On the rear edge of a lifting plate stands a clear shield, and this upright holds its right-hand edge. Positions are from the plate's centreline, its rear edge and its top face. Holes for M5 screws come up through the plate 205 and 218 mm right, 11 mm in from the edge; a bar on top of the shield has the same pattern, with its underside 449 mm up. The shield is 3 mm thick, 398 mm wide and 448.4 mm high, and its rear face is 3 mm in from the edge. The lift's carriage offers a flat face 18 mm in from the edge, with an M4 thread 210 mm right and 60 mm up. Fixed parts stand 231.5 mm right and 4 mm behind the edge; on the right one a screw head, which the upright passes near the top of the lift, reaches in to 229.3 mm. Something caught on the bar may press down with 150 N. Quantity: 300 a year.

One section serves the whole height, groove included, so this is a 6063 extrusion, sawn to 449 mm, drilled and anodised black.

It is 18 mm deep and so fills the space between the carriage's face and the plate's edge; the fixed part behind stays 4 mm away. It runs from 194 to 226 mm off the centreline, which leaves 5.5 mm to the fixed part on the right and 3.3 mm to the screw head on it.

The groove is 3.4 mm wide for the 3 mm shield and 6 mm deep. The shield enters by 5 mm and keeps 1 mm for growth, and it can be slid in from above before the top bar goes on. The M5 threads, 14 mm deep at both ends, keep 4.4 mm from the groove's nearest corner. A countersunk hole 60 mm up ties the stile to the carriage, its head flush at the rear. Strength isn't the issue: 150 N on 32 × 18 mm is about 0.3 MPa.

The model, in OpenSCAD:

```openscad
// Right stile. X runs right from the plate's centreline, Z up from its top face, and Y to the rear, with the plate's rear edge at Y = 186.

$fn = 96;
eps = 0.01;

PITCH = 0.8;  // M5
CLEAR = 4.5;  // M4
FLAT_HEAD = 2.24;  // ISO 10642 head, in diameters
STILE_X = [194, 226];
STILE_Y = [168, 186];
STILE_H = 449;
STILE_PORTS = [[205, 175], [218, 175]];
STILE_SCREW = [210, 60];
INNER_PANE_Y = [180, 183];
STILE_GROOVE = 6;

// The cutters below go down from z = 0, out of which the work is open.
module drill(d, depth) {
    translate([0, 0, -depth])
        cylinder(d = d, h = depth + eps);
}

// A blind thread, with its core drilled three pitches further.
module tap(size, depth) {
    drill(size, depth);
    drill(size - PITCH, depth + 3 * PITCH);
}

module countersink(size, depth) {
    head = (FLAT_HEAD * size - CLEAR) / 2;
    drill(CLEAR, depth + eps);
    translate([0, 0, -head])
        cylinder(r1 = CLEAR / 2, r2 = FLAT_HEAD * size / 2 + eps, h = head + eps);
}

module corner(x, y, r) {
    translate([x, y])
        circle(r);
}

module stile_profile() {
    inner = STILE_X[0];
    outer = STILE_X[1];
    front = STILE_Y[0];
    back = STILE_Y[1];
    near = INNER_PANE_Y[0] - 0.2;
    far = INNER_PANE_Y[1] + 0.2;

    difference() {
        hull() {
            corner(inner + 1, front + 1, 1);
            corner(outer - 1, front + 1, 1);
            corner(outer - 1, back - 1, 1);
            corner(inner + 0.5, back - 0.5, 0.5);
        }
        // Groove for the inner pane
        translate([inner - eps, near])
            square([STILE_GROOVE + eps, far - near]);
    }
}

module right_stile() {
    difference() {
        linear_extrude(height = STILE_H)
            stile_profile();

        for (p = STILE_PORTS) {
            translate([p[0], p[1], 0])
                rotate([180, 0, 0])
                    tap(5, 14);
            translate([p[0], p[1], STILE_H])
                tap(5, 14);
        }

        translate([STILE_SCREW[0], STILE_Y[1], STILE_SCREW[1]])
            rotate([-90, 0, 0])
                countersink(4, STILE_Y[1] - STILE_Y[0]);
    }
}

right_stile();
```
